This cover closes the charging end of a hotel delivery robot's base, where luggage and shoes knock it. 2,000 a year. Heights are from the floor, widths from the centre line, depths from the cover's flat face.

- Meets the other base cover, 421 wide, at depth 187; it slides on horizontally.
- Stays between heights 25 and 215, under a scanner's view. From depth 183 back the upper limit is 208, as the cover above hangs down to 208.5 over the joint. The scanner's body, 60 wide, starts at depth 27 and must pass as the cover slides on.
- Two light diffusers, 2.5 thick, lie flush at heights 170 to 193, from 96 off centre round each corner to depth 67. Both ends slant, to 80 and 56 at the lower edge.
- Charging pads show through 41 × 15 round-ended windows at heights 110 and 140. Their carrier is screwed on at ±29, height 125, depth 11.
- Steel tabs take screws at ±38, height 38, depth 15.
- Ball studs screw in at ±70, height 157, depth 15.
- Gloss white; no visible screws.

The cover needs a wrapped skin, flush beds and seats for screws and studs in one piece, and it gets kicked. Injection-moulded PC-ABS with 3 mm walls gives all of that, and paint gives the gloss.

The walls flare toward the open side by 0.6° or more, so the core draws out the same way as the cover slides on. Corners have an 80 mm radius. From the corners back the sides flare by 1.25°, which brings the open edge to 421 mm and leaves the light beds where they are. With 0.6° there too, the edge would be only 418.6 mm wide, and each side would stand 1.2 mm inside the other cover. The top is open from depth 26 backward, 62 mm wide and widening, which lets the cover pass the scanner.

Each light bed is 2.5 deep and open behind, apart from a 2.5 mm ledge to bond the diffuser to. Six drafted bosses of 7.5 mm take 3.5 mm thread-forming screws and studs from behind, so none shows. The two stud holes go 12.8 mm deep, to 2.2 mm from the face, as near as the carrier's holes. At 9.5 mm deep they would leave 5.5 mm of plastic where the wall is 3 mm, which would sink and show in the gloss. The pad windows have a 1.2 mm bevel. A stepped notch in the top edge, a shallow line above the skirt and six small skirt notches complete the face.

CAD program (FreeCAD, mm):

```python
"""Dock shell. Its flat face lies at y = -245 and looks toward -y, so depth is y + 245; z is the height from the floor."""

import FreeCAD as App
import Part
from FreeCAD import Vector
import math

HALF_W, HALF_D, CORNER = 210, 245, 80
WALL, DRAFT, SEAM = 3, 0.6, 0.5
SLOPE = math.tan(math.radians(DRAFT))
FLARE = math.tan(math.radians(1.25))  # of the sides, so that the open edge is as wide as the other cover
FACE, JAMB = -HALF_D, -157
SIDES = (-1, 1)
BOSS_D = 7.5
PILOT_D = 2.8
BRACKET_INSET = 15
BRACKET_DROP = 39
BRACKET_T = 3
STUD_DROP = 35
SKIRT, SKIRT_AT_SEAM = 30, 26.8
BASE_SEAM_Y, BASE_HALF_W, BASE_EDGE_R = 58, 210.5, 5
DOCK_SHELL_TOP = 206
LIGHT_Z0, LIGHT_Z1, LIGHT_X, LIGHT_END_Y, LIGHT_END_SLANT, DOCK_LIGHT_LIFT = 158, 181, 96, -178, 25, 12
LIGHT_NOSE_SLANT, LIGHT_NOSE_R = 34, 12
LENS_T, LENS_LEDGE = 2.5, 2.5
NOTCH_Z, NOTCH_HALF_W, NOTCH_FLARE, NOTCH_DEPTHS = 171, 45, 27, (7, 19)
CONTACT_ZS, CONTACT_WINDOW, CARRIER_BOSS_X, CARRIER_Y = (110, 140), (41, 15), 29, -234
SKIRT_NOTCH_XS, SKIRT_NOTCH, SKIRT_LINE_Z, CONTACT_RIM = (47, 140, 190), (8, 9), 52, 1.2
SHELL_BOSS_X, DOCK_STUD_X = 38, 70  # screws of the steel tabs, and ball studs
SILL_Z = 247
PAN_Z = 80
DECK_Z = 195
LIDAR_Y = 188
LIDAR_W = 60


def outline(points, radii=(0, 0, 0, 0), inset=0):
    """A counterclockwise quadrilateral in XY with a radius for each corner, drawn in by the inset."""
    corners = [Vector(u, v, 0) for u, v in points]
    stops = []
    for i, corner in enumerate(corners):
        before = (corner - corners[i - 1]).normalize()
        after = (corners[(i + 1) % 4] - corner).normalize()
        turn = before.getAngle(after)
        miter = (after - before) * (1 / math.sin(turn))
        tip = corner + miter * inset
        if radii[i]:
            r = radii[i] - inset
            reach = r * math.tan(turn / 2)
            middle = tip + miter * (r - r * math.cos(turn / 2))
            stops.append((tip - before * reach, middle, tip + after * reach))
        else:
            stops.append((tip,))
    edges = []
    for i, stop in enumerate(stops):
        if len(stop) == 3:
            edges.append(Part.Arc(*stop).toShape())
        edges.append(Part.LineSegment(stop[-1], stops[(i + 1) % 4][0]).toShape())
    return Part.Wire(edges)


def centred(width, height, at=(0, 0)):
    u0, u1 = at[0] - width / 2, at[0] + width / 2
    v0, v1 = at[1] - height / 2, at[1] + height / 2
    return [(u0, v0), (u1, v0), (u1, v1), (u0, v1)]


def both_sides(points):
    """A symmetric outline from its right half."""
    return points + [(-u, v) for u, v in points[::-1]]


def prism(points, y, length, draft, radii=(0, 0, 0, 0)):
    """The outline drawn from the plane at y toward +y, narrowing by the draft; its x runs toward -x, and its y up."""
    start = outline(points, radii)
    end = outline(points, radii, length * math.tan(math.radians(draft)))
    end.translate(Vector(0, 0, length))
    solid = Part.makeLoft([start, end], True, True)
    solid.Placement = App.Placement(Vector(0, y, 0), App.Rotation(180, 0, 90))
    return solid


def across(points):
    """A side outline (y, z) drawn through the whole width."""
    side = Part.makePolygon([Vector(-2 * HALF_W, y, z) for y, z in points + points[:1]])
    return Part.Face(side).extrude(Vector(4 * HALF_W, 0, 0))


def pilots(y, points, depth, d=PILOT_D):
    """Drafted holes for thread-forming screws."""
    return [Part.makeCone(d / 2 + (4 - depth) * SLOPE, d / 2 + 4 * SLOPE, depth,
                          Vector(x, y - depth, z), Vector(0, 1, 0)) for x, z in points]


def bosses(y, points, length, within, d=BOSS_D):
    """Drafted bosses that end on the plane at y and grow down into the wall of a moulding."""
    return [Part.makeCone(d / 2 + length * SLOPE, d / 2, length,
                          Vector(x, y - length, z), Vector(0, 1, 0)).common(within) for x, z in points]


def front_plan(inset, open_y, half_w=BASE_HALF_W):
    """The plan of a cover that wraps one face and its two corners, with draft on its sides."""
    half = lambda y: half_w - inset + (y + BASE_SEAM_Y) * FLARE
    points = both_sides([(half(FACE + inset), FACE + inset), (half(open_y), open_y)])
    return Part.Face(outline(points, (CORNER - inset, 0, 0, CORNER - inset)))


SHELL_BOSS_Z = PAN_Z - BRACKET_T - BRACKET_DROP
DOCK_STUD_Z = DECK_Z - BRACKET_T - STUD_DROP
COVER_BOSS_Y = FACE + BRACKET_INSET


def shell_top(top, y):
    return top + (y - FACE) * SLOPE


def base_skin(inset):
    return front_plan(inset, 0).extrude(Vector(0, 0, SILL_Z))


def light_bed(grow, depth):
    """The room of the right-hand light bar, slanted at both ends, down to a depth under the skin."""
    slant = math.radians(LIGHT_NOSE_SLANT)
    nose = lambda z: LIGHT_X - (LIGHT_Z1 - z) * math.tan(slant) - grow / math.cos(slant)
    end = lambda z: LIGHT_END_Y + grow - (LIGHT_Z1 - z) * math.tan(math.radians(LIGHT_END_SLANT))
    low, high, outer = LIGHT_Z0 - grow, LIGHT_Z1 + grow, HALF_W + 20
    bar = prism([(-outer, low), (-nose(low), low), (-nose(high), high), (-outer, high)],
                FACE - 1, JAMB - FACE, 1, (0, 0, LIGHT_NOSE_R + grow, 0))
    room = across([(FACE - 5, low - 5), (end(low - 5), low - 5), (end(high + 5), high + 5), (FACE - 5, high + 5)])
    return bar.common(room).cut(base_skin(depth))


def light_pair(bed, lift):
    """The right-hand bed and its mirror image, both at their height."""
    other = bed.mirror(Vector(0, 0, 0), Vector(1, 0, 0))
    return [side.translated(Vector(0, 0, lift)) for side in (bed, other)]


def base_body(inset, top, open_y, lift):
    """Half of the base as a solid, a distance inside its smooth skin, with the beds of the flush light bars."""
    y0 = FACE - 1
    body = front_plan(inset, open_y).extrude(Vector(0, 0, SILL_Z))
    body = body.common(across([(y0, SKIRT), (open_y, SKIRT_AT_SEAM),
                               (open_y, shell_top(top, open_y) - inset), (y0, shell_top(top, y0) - inset)]))
    top_face = max(body.Faces, key=lambda f: f.CenterOfMass.z)
    rim = [e for e in top_face.Edges if e.CenterOfMass.y < open_y - 1]
    body = body.makeFillet(BASE_EDGE_R - inset, rim)
    return body.cut(light_pair(light_bed(inset, inset + LENS_T), lift))


def dock_shell_body(inset):
    body = base_body(inset, DOCK_SHELL_TOP, -BASE_SEAM_Y - SEAM / 2, DOCK_LIGHT_LIFT)
    low, high, knee = NOTCH_Z - inset, DOCK_SHELL_TOP + 12, (NOTCH_Z + DOCK_SHELL_TOP) / 2
    half = lambda z: NOTCH_HALF_W + inset + (z - NOTCH_Z) * math.tan(math.radians(NOTCH_FLARE))
    near, far = (FACE + depth + inset for depth in NOTCH_DEPTHS)
    notch = prism(both_sides([(half(low), low), (half(high), high)]), FACE, 26, 15)
    body = body.cut(notch.cut(across([(near, low - 5), (near, knee - inset / 3), (far, DOCK_SHELL_TOP + 1 - inset / 3),
                                      (far, high), (0, high), (0, low - 5)])))
    if not inset:  # the skirt's notches and the line above them, which runs out round the corners
        skin = front_plan(0, 0, BASE_HALF_W + 0.4).extrude(Vector(0, 0, PAN_Z))
        marks = [(centred(SKIRT_NOTCH[0], 2 * SKIRT_NOTCH[1], (s * x, SKIRT)), 1.5, 1.8)
                 for x in SKIRT_NOTCH_XS for s in SIDES]
        for mark, radius, depth in [*marks, (centred(4 * HALF_W, 2, (0, SKIRT_LINE_Z)), 0, 0.6)]:
            groove = prism(mark, FACE, 0.8 * CORNER, DRAFT, [radius] * 4)
            body = body.cut(groove.cut(skin.translated(Vector(0, depth, 0))))
    return body.removeSplitter()


def light_windows(lift):
    """Each bed is open from end to end, but for the ledge that its diffuser is bonded to."""
    return light_pair(light_bed(-LENS_LEDGE, LENS_T + WALL + 0.5), lift)


def contact_window(z, grow, y=FACE):
    width, height = CONTACT_WINDOW
    x, r = (width - height) / 2, height / 2 + grow
    return Part.Wire([
        Part.LineSegment(Vector(-x, y, z - r), Vector(x, y, z - r)).toShape(),
        Part.Arc(Vector(x, y, z - r), Vector(x + r, y, z), Vector(x, y, z + r)).toShape(),
        Part.LineSegment(Vector(x, y, z + r), Vector(-x, y, z + r)).toShape(),
        Part.Arc(Vector(-x, y, z + r), Vector(-x - r, y, z), Vector(-x, y, z - r)).toShape(),
    ])


def contact_rims():
    """Chamfers of 45 degrees round the contact windows."""
    depth = 1.5 * CONTACT_RIM
    return [Part.makeLoft([contact_window(z, CONTACT_RIM), contact_window(z, CONTACT_RIM - depth, FACE + depth)],
                          True, True) for z in CONTACT_ZS]


def shell_bosses(shell, within, x, z, depth):
    spots = [(s * x, z) for s in SIDES]
    shell = shell.fuse(bosses(COVER_BOSS_Y, spots, BRACKET_INSET, within)).removeSplitter()
    return shell.cut(pilots(COVER_BOSS_Y, spots, depth))


mid_wall = dock_shell_body(WALL / 2)

shell = dock_shell_body(0).cut(dock_shell_body(WALL))
shell = shell.cut(light_windows(DOCK_LIGHT_LIFT))
shell = shell_bosses(shell, mid_wall, SHELL_BOSS_X, SHELL_BOSS_Z, BRACKET_INSET - WALL)
shell = shell_bosses(shell, mid_wall, DOCK_STUD_X, DOCK_STUD_Z, BRACKET_INSET - WALL + 0.8)  # deep, against sink marks
for z in CONTACT_ZS:
    shell = shell.cut(Part.Face(contact_window(z, 0)).extrude(Vector(0, WALL, 0)))
shell = shell.cut(contact_rims())
spots = [(s * CARRIER_BOSS_X, sum(CONTACT_ZS) / 2) for s in SIDES]
shell = shell.fuse(bosses(CARRIER_Y, spots, CARRIER_Y - FACE, mid_wall)).removeSplitter()
shell = shell.cut(pilots(CARRIER_Y, spots, CARRIER_Y - FACE - WALL + 0.8))
# The shell slides on past the scanner.
slot = Part.Face(outline(both_sides([(LIDAR_W / 2 + 1, -LIDAR_Y - LIDAR_W / 2 - 1),
                                     (LIDAR_W / 2 + 4, -BASE_SEAM_Y + 20)]), (5, 5, 5, 5)))
slot.translate(Vector(0, 0, DOCK_SHELL_TOP - 2 * WALL))
shell = shell.cut(slot.extrude(Vector(0, 0, 20)))

result = shell.removeSplitter()
Part.show(result)
```
